- Foot of a soft, air-driven arm on a rover's acrylic deck; five a year, indoors.
- Datum: arm's axis on the deck's top. The deck has a 70 hole, and 3.4 holes at radius 65, every 45°.
- Above: an eight-sided band, 102 across flats outside and 99.2 inside. Its lower edge is at z = 16.5, with a 0.45 deep groove inside, 1.5 higher. It must come off by hand.
- Three bellows at radius 18, at 60°, 180° and 300°. Each ends in an 18 mm bung with an M3 thread below, its foot at z = 8.7. A 4.5 mm air fitting leaves its side toward the tubes.
- Tubes of 2.5 rise on the axis, and in rows at radius 26.5 to 31.7 near 120° and 240°. Sensor plugs up to 14 pass too.
- Loads: 42 N push or pull from each bellows; 1.15 N m of bending.

Bellows push and pull on the middle, while the deck holds the rim, so the base is a shallow eight-sided cup with ribs. It is printed in PETG on its floor. No air runs in it, since a print would leak.

Ribs of 3 mm tie three round seats together. Each seat is 8.7 mm high and takes its bung in a pocket with 0.2 mm of play. A countersunk screw comes from below, in a 7.1 mm well that leaves 3.2 mm under the bung. A notch in the pocket's wall fits the air fitting, and so turns each bung the right way.

A 4 mm hole on the axis and three windows of 15 mm let tubes and plugs through the 2 mm floor.

Eight lugs spread the bending over the acrylic. The band slips over a 3 mm nose, and four tongues catch in its groove by 0.4 mm. They are free of the wall, so that they can bend. They stand across the print's layers, which is their weak side, so snapping on and off is to be tested.

The tongues are free over 16 mm, so they are 2.6 mm thick at the foot and 1.3 mm at the top. With PETG's 2000 MPa and a friction of 0.3 each lets go at about 20 N, and the band peels off at about 3 N m, or 30 N by hand at one side, while a full bend pulls on it with up to 1.15 N m. At 1.8 and 0.9 mm each would let go at about 7 N, and the band at about 1.0 N m.

In a straight pull the four tongues hold 80 N, but three bellows can push with 126 N. A full bend leaves 1.85 N m, or 36 N on the axis, 51 mm from the band's edge. So whoever programs the arm's controller is asked to keep the bellows' joint push under 80 N when the arm is straight, and under 30 N in a full bend.

The model, in build123d:

```python
"""Arm base."""

import math
from build123d import *

def polar(radius, angle):
    return radius * math.cos(math.radians(angle)), radius * math.sin(math.radians(angle))


def turned(point, angle):
    return tuple(Vector(point).rotate(Axis.Z, angle))[:2]


M3_FREE = 3.4
LEAD_IN = 0.4
DECK_T, LOWER_DECK_T, DECK_POST, DECK_SPACER = 3, 2, 60, 25
UPPER_DECK = DECK_POST + LOWER_DECK_T + DECK_SPACER
DECK_TOP = UPPER_DECK + DECK_T
ARM_AF = 102
BAND_H = 11
BAND_RIM = 1.4
FIRST_BAND_Z = 112
CAP_H = 11
BAND_INSIDE = ARM_AF / 2 - BAND_RIM
CAP_WALL = 1.2
CAP_NOSE = 3
NOSE_PLAY = 0.15
TONGUE_W, TONGUE_ROOT, TONGUE_T, TONGUE_GAP, TONGUE_ANGLES, CATCH, CATCH_ANGLE = 10, 2.6, 1.3, 0.5, (0, 90, 180, 270), 0.4, 60  # a band snaps over four tongues, thick enough for their free length of 16
BASE_FLOOR, LUG_R, LUG_W, LUG_H, LUG_SCREW_R, LUG_RECESS = 2, 74, 18, 10, 65, 3
CAP_SCREW_R = 42
AIRBAG_D = 30
AIRBAG_R = 18
AIRBAG_ANGLES = (60, 180, 300)
BUNG_D = 18
NIPPLE_AF = 4.5
RIB_W, RIB_H, SEAT_T, SEAT_PLAY, SUNK_HEAD = 3, 6, 3.2, 0.2, 6.72
LINE_R, LINE_PITCH, LINE_WINDOW, LINE_HOLE = 26.5, 2.6, 15, 4  # a window passes a sensor's plug
AIR_LANES = [(120, -1), (120, 1), (240, 1)]
UP = (Align.CENTER, Align.CENTER, Align.MIN)
DOWN = (Align.CENTER, Align.CENTER, Align.MAX)
FLIP = Rot(180, 0, 0)


def level(z):
    return Plane.XY.offset(z)


LUG_SCREWS = [polar(LUG_SCREW_R, a) for a in range(0, 360, 45)]


def line_seat(lane, row):
    return turned((LINE_R + row * LINE_PITCH, lane[1] * LINE_PITCH / 2), lane[0])


AIRBAG_SEATS, CAP_SCREWS = ([polar(radius, a) for a in AIRBAG_ANGLES] for radius in (AIRBAG_R, CAP_SCREW_R))
FEED_SEATS = [Plane(seat, Vector(line_seat(lane, 0)) - Vector(seat), (0, 0, 1)).location for seat, lane in zip(AIRBAG_SEATS, AIR_LANES)]  # each port faces its line


def octagon_loft(rows):
    """A solid through octagons, each given by its height and its distance from axis to flat."""
    with BuildPart(mode=Mode.PRIVATE) as solid:
        for z, apothem in rows:
            with BuildSketch(level(z)):
                RegularPolygon(apothem, 8, major_radius=False, rotation=22.5)
        loft(ruled=True)
    return solid.part


def snap_tongue(high):
    """Stands on a cap's floor, inside the wall on +x; its barb leads in at 45 degrees, and its steeper flank lets go at about 20 N, so that a band is peeled off by hand."""
    face, tip, crest = ARM_AF / 2 - CAP_WALL - TONGUE_GAP, BAND_INSIDE + CATCH, high + CAP_NOSE / 2
    with BuildPart(mode=Mode.PRIVATE) as tongue:
        with BuildSketch(Plane.XZ):
            Polygon((face - TONGUE_ROOT, 0), (face, 0), (face, crest - (tip - face) / math.tan(math.radians(CATCH_ANGLE))), (tip, crest), (tip - 1, crest + 1), (face - TONGUE_T, crest + 1), align=None)
        extrude(amount=TONGUE_W / 2, both=True)
    return tongue.part


def arm_cup(high, floor, feeds, windows=True):
    """An eight-sided cup whose nose snaps into a band. Ribs carry a seat for each airbag's bung, which is screwed on from behind; no air runs in the print.
    Where the bungs are fed, a notch clocks each by its nipple."""
    outer, nose, raised = ARM_AF / 2, BAND_INSIDE - NOSE_PLAY, high - CAP_H
    seat, pocket, tongue = raised + SEAT_T, BUNG_D / 2 + SEAT_PLAY, snap_tongue(high)
    with BuildPart(mode=Mode.PRIVATE) as cup:
        add(octagon_loft([(0, outer), (high, outer)]))
        add(octagon_loft([(high, nose), (high + CAP_NOSE - LEAD_IN, nose), (high + CAP_NOSE, nose - LEAD_IN)]))
        add(octagon_loft([(floor, outer - CAP_WALL), (high - 2.8, outer - CAP_WALL), (high - 1, nose - CAP_WALL), (high + CAP_NOSE, nose - CAP_WALL)]), mode=Mode.SUBTRACT)
        for z, reach in ((floor, outer - CAP_WALL), (high, outer)):  # the nose leaves the tongues free
            with BuildSketch(level(z)):
                with Locations(*[Rot(0, 0, a) * Pos(reach, 0) for a in TONGUE_ANGLES]):
                    Rectangle(TONGUE_W, TONGUE_W + 4 * TONGUE_GAP, align=(Align.MAX, Align.CENTER))
            extrude(amount=high + CAP_NOSE, mode=Mode.SUBTRACT)
        with Locations(*[Rot(0, 0, a) for a in TONGUE_ANGLES]):
            add(tongue)
        with BuildSketch():
            with PolarLocations((AIRBAG_R + CAP_SCREW_R) / 2, 3, AIRBAG_ANGLES[0]):
                SlotCenterToCenter(CAP_SCREW_R - AIRBAG_R, RIB_W)
            with PolarLocations(AIRBAG_R / 2, 3):
                Rectangle(RIB_W, AIRBAG_D)
            with Locations(*AIRBAG_SEATS):
                Circle(pocket + CAP_WALL + LEAD_IN)
        extrude(amount=raised + RIB_H)
        with Locations(*[(x, y, raised + RIB_H) for x, y in AIRBAG_SEATS]):
            Cylinder(pocket, RIB_H - SEAT_T, align=DOWN, mode=Mode.SUBTRACT)
            Cone(pocket, pocket + LEAD_IN, LEAD_IN, align=DOWN, mode=Mode.SUBTRACT)
        with Locations(*[Pos(x, y, raised) * FLIP for x, y in AIRBAG_SEATS]):
            CounterSinkHole(M3_FREE / 2, SUNK_HEAD / 2 + SEAT_PLAY, SEAT_T, 90)
            Cylinder(SUNK_HEAD / 2 + SEAT_PLAY, high, align=UP, mode=Mode.SUBTRACT)
        with Locations((0, 0, floor)):
            CounterSinkHole(LINE_HOLE / 2, LINE_HOLE / 2 + LEAD_IN, floor, 90)
            if windows:
                with PolarLocations(LINE_R, 3):
                    Hole(LINE_WINDOW / 2, floor)
        if feeds:
            with Locations(*[at * Pos(pocket, 0, seat) for at in FEED_SEATS]):
                Box(pocket, NIPPLE_AF + 1, RIB_H, align=UP, mode=Mode.SUBTRACT)
    return cup.part


with BuildPart() as base:
    add(arm_cup(FIRST_BAND_Z - BAND_H / 2 - DECK_TOP, BASE_FLOOR, feeds=True))
    with BuildSketch():
        with PolarLocations((LUG_R + ARM_AF / 2 - 1) / 2, 8):
            Rectangle(LUG_R - ARM_AF / 2 + 1, LUG_W)
    extrude(amount=LUG_H)
    with BuildSketch(level(LUG_H)):
        with Locations(*[Rot(0, 0, a) * Pos(LUG_SCREW_R - 1, 0) for a in range(0, 360, 45) if a % 180]):
            Rectangle(LUG_W - 2, LUG_W - 4)
    extrude(amount=-LUG_RECESS, mode=Mode.SUBTRACT)
    with Locations(*[(x, y, LUG_H) for x, y in LUG_SCREWS]):
        Hole(M3_FREE / 2)

result = base.part
```
